This gear connects a motor to a carriage's axle, and slides out of mesh so that the carriage can be rolled by hand.

Datum: the shoulder that it rests on when engaged.
- It slides on a steel hexagon, 14.95 mm across flats with corners turned to 17 mm, and drives it.
- Steel pinion: 38 teeth, module 0.6, 20°, from 0.5 to 5.5 mm, 30.6 mm between centres. Its 18 mm hub lies beyond the teeth.
- A 4 mm pin pushes the gear off the shoulder by 6.2 mm. The pin lies across the shoulder side, reaching in to 10.8 mm from the axis.
- A spring, 20 mm outside, pushes back on the far end at 12 mm with 4.5 to 8.3 N.
- A lever passes 21 mm from the axis.
- Up to 4.7 N m in a jam; grease.
- Yearly need: 400.

Phosphor bronze slides on a greased steel hexagon and runs against a steel pinion without seizing. The blank is turned and broached, and the teeth are hobbed on a hexagon arbor, so they run true to the bore that they work on.

The centre distance gives 64 teeth. The outside diameter is 39.6 mm, which clears the lever by 1.2 mm and the pinion's hub by 1.8 mm when the gear is drawn back. The teeth are 5 mm wide, so the 6.2 mm slide frees them with 1.2 mm to spare. At 4.7 N m they carry 4,700 / 19.2 = 245 N.

On the shoulder side a 34 mm land stands 0.5 mm proud. The pin rubs on this smooth ring, inside the tooth roots. The teeth are chamfered on the same side, which enters the mesh first. A 21 mm hub on the other side lengthens the bore to 12 mm, against tilting, and seats the spring.

CAD program (FreeCAD, mm):

```python
"""Drive gear. The teeth start at z = 0; the shoulder that it rests on lies at z = -0.5."""

import FreeCAD as App
import Part
from FreeCAD import Vector
from math import acos, cos, pi, radians, sin, tan

Z = Vector(0, 0, 1)
LEAD = 0.5  # lead-in chamfers
BACKLASH = 0.08
DRIVE_MODULE = 0.6
GEAR_Z = 64
GEAR_W = 5
GEAR_LAND, GEAR_LAND_D, GEAR_HUB, GEAR_L, SLEEVE_HEX = 0.5, 34, 21, 11.5, 15


def polar(r, angle):
    return r * cos(radians(angle)), r * sin(radians(angle))


def hexagon(flats, z):
    corners = [Vector(*polar(flats / 2 / cos(pi / 6), 60 * k), z) for k in range(6)]
    return Part.Face(Part.makePolygon(corners + corners[:1]))


def gear_face(teeth, module):
    """Involute teeth, 20 degrees, with one tooth on +X."""
    pitch, pressure = module * teeth / 2, radians(20)
    base, root, tip = pitch * cos(pressure), pitch - 1.25 * module, pitch + module
    half = (module * pi / 2 - BACKLASH) / (2 * pitch) + tan(pressure) - pressure
    foot = max(base, root)

    def flank(r, side, k):
        roll = acos(min(base / r, 1))
        return Vector(*polar(r, 360 * k / teeth + side * (half - tan(roll) + roll) * 180 / pi), 0)

    edges = []
    for k in range(teeth):
        if root < foot:
            edges.append(Part.LineSegment(flank(root, -1, k), flank(foot, -1, k)).toShape())
        edges.append(Part.Arc(*(flank(r, -1, k) for r in (foot, (foot + tip) / 2, tip))).toShape())
        edges.append(Part.Arc(flank(tip, -1, k), flank(tip, 0, k), flank(tip, 1, k)).toShape())
        edges.append(Part.Arc(*(flank(r, 1, k) for r in (tip, (foot + tip) / 2, foot))).toShape())
        if root < foot:
            edges.append(Part.LineSegment(flank(foot, 1, k), flank(root, 1, k)).toShape())
        edges.append(Part.Arc(flank(root, 1, k), flank(root, 0, k + 0.5), flank(root, -1, k + 1)).toShape())
    return Part.Face(Part.Wire(edges))


def tooth_lead(teeth):
    """The ring that cuts the chamfer that leads the teeth's ends into mesh."""
    tip = DRIVE_MODULE * (teeth / 2 + 1)
    ring = Part.makeCylinder(tip + 2 * LEAD, 2 * LEAD).cut(Part.makeCone(tip - LEAD, tip + LEAD, 2 * LEAD))
    # the cone's seam goes into a tooth gap, where it splits no chamfer
    return ring.rotated(Vector(0, 0, 0), Z, 180 / teeth)


gear = gear_face(GEAR_Z, DRIVE_MODULE).extrude(Z * GEAR_W)
gear = gear.cut(tooth_lead(GEAR_Z))

shoulder = Part.makeCylinder(GEAR_LAND_D / 2, GEAR_LAND, Vector(0, 0, -GEAR_LAND))
hub = Part.makeCylinder(GEAR_HUB / 2, GEAR_L - GEAR_W, Vector(0, 0, GEAR_W))
hub = hub.makeChamfer(0.3, [e for e in hub.Edges if e.BoundBox.ZMin > GEAR_L - 0.01])
gear = gear.multiFuse([shoulder, hub]).removeSplitter()

gear = gear.cut(hexagon(SLEEVE_HEX, -GEAR_LAND).extrude(Z * (GEAR_L + GEAR_LAND)))

result = gear.removeSplitter()
Part.show(result)
```
